We want the pinion that rolls the hand of a toy robot arm through 180°, 100,000 a year.

Distances run forward along the roll axis from the mouth of the gripper's cylinder:
- 0.1 to 1.6: a housing rib with a 7.2 mm bore, the rear bearing of the whole hand.
- 7 to 13: an acetal rack, module 1, 20°, with its reference line 6.3 mm from the axis. It moves 18.85 mm for the half turn.
- 15 to 20.8: the hand's neck, two halves that close round a square, 6.7 mm wide at their split and 6.6 mm from floor to floor, and must turn with the pinion.

The housing's floor lies 7.6 mm from the axis.

The gripper's rod, 3.6 mm in diameter, runs through the middle. It is one piece with a wide piston behind and a wide crosshead in front, so it can't be threaded through a hole.

The rack pushes with about 23 N in use. If someone holds the hand and forces the lever, it is 100 N.

The travel fixes the pitch radius: 18.85 / π = 6 mm, so 12 teeth of module 1, shifted by 0.3 to suit the rack's line. The tips reach 7.3 mm, 0.3 mm clear of the floor.

The rod can only enter from the side. Half a turn doesn't use every tooth, so I leave out three of the twelve and open a slot there, right through the piece. It is 4.2 mm wide at the rear end and narrows with its draft to 3.8 mm at the front, which still clears the rod. The hand's neck closes round the 6.6 mm square and keeps the slot from spreading.

Behind the teeth, which are 5.6 mm wide, a 7 mm journal runs in the rear rib. Journal, teeth and square are one PA6 moulding, parted behind the teeth. Nylon is tough and runs well on acetal.

With 23 N at the tip of one tooth, 2.25 mm high and 1.5 mm thick at its root, the stress is about 25 MPa. At 100 N it is about 110 MPa, above moist nylon's yield near 45. A held hand with a forced lever can therefore damage the teeth. I accept that as the weak spot.

CAD program (CadQuery, mm):

```python
"""Roll pinion. Along z, which points forward; slit on its toothless side, so that it goes onto the gripper's rod.

z = 0 is the rear face of the teeth, 7.2 mm in front of the mouth of the gripper's cylinder.
GRIP_MOUTH, PINION_FROM, NECK_FROM and PINION_END are counted from the wrist's pitch axis.
"""

import cadquery as cq
from math import acos, cos, degrees, pi, radians, sin, sqrt, tan

DRAFT, FINE = 1, 0.6  # degrees: walls; ribs, bosses and deep cores
BACKLASH = 0.2
MODULE = 1
GRIP_MOUTH = 27
PINION_TEETH, PINION_SHIFT, PINION_FROM, PINION_WIDTH, PINION_KEY, PINION_END = 12, 0.3, 34.2, 5.6, 6.6, 47.5
NECK_FROM = 42
GRIP_ROD = 3.6
PINION_JOURNAL = 7


def polar(r, degrees):
    return (r * cos(radians(degrees)), r * sin(radians(degrees)))


def involute(teeth, module, phase=0, shift=0, count=None):
    """Points round a 20 degree spur gear with a tooth at phase degrees; count gives only that many teeth."""
    pitch = module * teeth / 2
    base, tip, root = pitch * cos(radians(20)), pitch + module * (1 + shift), pitch - module * (1.25 - shift)
    unwound = lambda r: sqrt(max((r / base) ** 2 - 1, 0)) - acos(min(base / r, 1))
    half = lambda r: degrees((module * (pi / 2 + 2 * shift * tan(radians(20))) - BACKLASH) / 2 / pitch + unwound(pitch) - unwound(r))
    low = max(base, root + 0.1)
    radii = [root, low, (2 * low + tip) / 3, (low + 2 * tip) / 3, tip]
    flank = [(r, -half(r)) for r in radii] + [(r, half(r)) for r in radii[::-1]]
    return [polar(r, phase + 360 * k / teeth + a) for k in range(count or teeth) for r, a in flank]


teeth = involute(PINION_TEETH, MODULE, -120, PINION_SHIFT, 9)
mouth = GRIP_MOUTH - PINION_FROM
neck, end = NECK_FROM - PINION_FROM, PINION_END - PINION_FROM

gear = cq.Workplane("XY").polyline(teeth + [polar(5.05, 150), polar(5.05, 210)]).close().extrude(PINION_WIDTH)

# journal with a lead-in at its tip, drafted hub and collar
journal = PINION_JOURNAL / 2
slope = tan(radians(DRAFT))
shaft = (
    cq.Workplane("XZ")
    .polyline([
        (0, mouth + 0.1),
        (journal - 0.3, mouth + 0.1),
        (journal, mouth + 0.4),
        (journal, mouth + 1.9),
        (4.3 + slope * (mouth + 1.9), mouth + 1.9),
        (4.3, 0),
        (4.3, PINION_WIDTH),
        (4.8, PINION_WIDTH),
        (4.8 - slope * (neck - 0.1 - PINION_WIDTH), neck - 0.1),
        (0, neck - 0.1),
    ])
    .close()
    .revolve(360, (0, 0, 0), (0, 1, 0))
)

# square key, its end chamfered
key_from, edge = neck - 0.5, 0.3
inset = tan(radians(FINE)) * (end - edge - key_from)
key_root = cq.Sketch().rect(PINION_KEY, PINION_KEY).vertices().fillet(0.5)
key_tip = cq.Sketch().rect(PINION_KEY - 2 * inset, PINION_KEY - 2 * inset).vertices().fillet(0.5 - inset)
key = (
    cq.Workplane("XY", origin=(0, 0, key_from))
    .placeSketch(key_root)
    .extrude(end - edge - key_from, taper=FINE)
    .union(cq.Workplane("XY", origin=(0, 0, end - edge)).placeSketch(key_tip).extrude(edge, taper=45))
)

# the rod's bore, open to the toothless side
bore = GRIP_ROD / 2 + 0.3
slit = (
    cq.Workplane("XY", origin=(0, 0, mouth))
    .moveTo(-8, -bore)
    .lineTo(0, -bore)
    .threePointArc((bore, 0), (0, bore))
    .lineTo(-8, bore)
    .close()
    .extrude(end + 0.2 - mouth, taper=FINE)
)

result = gear.union(shaft).union(key).cut(slit)
```
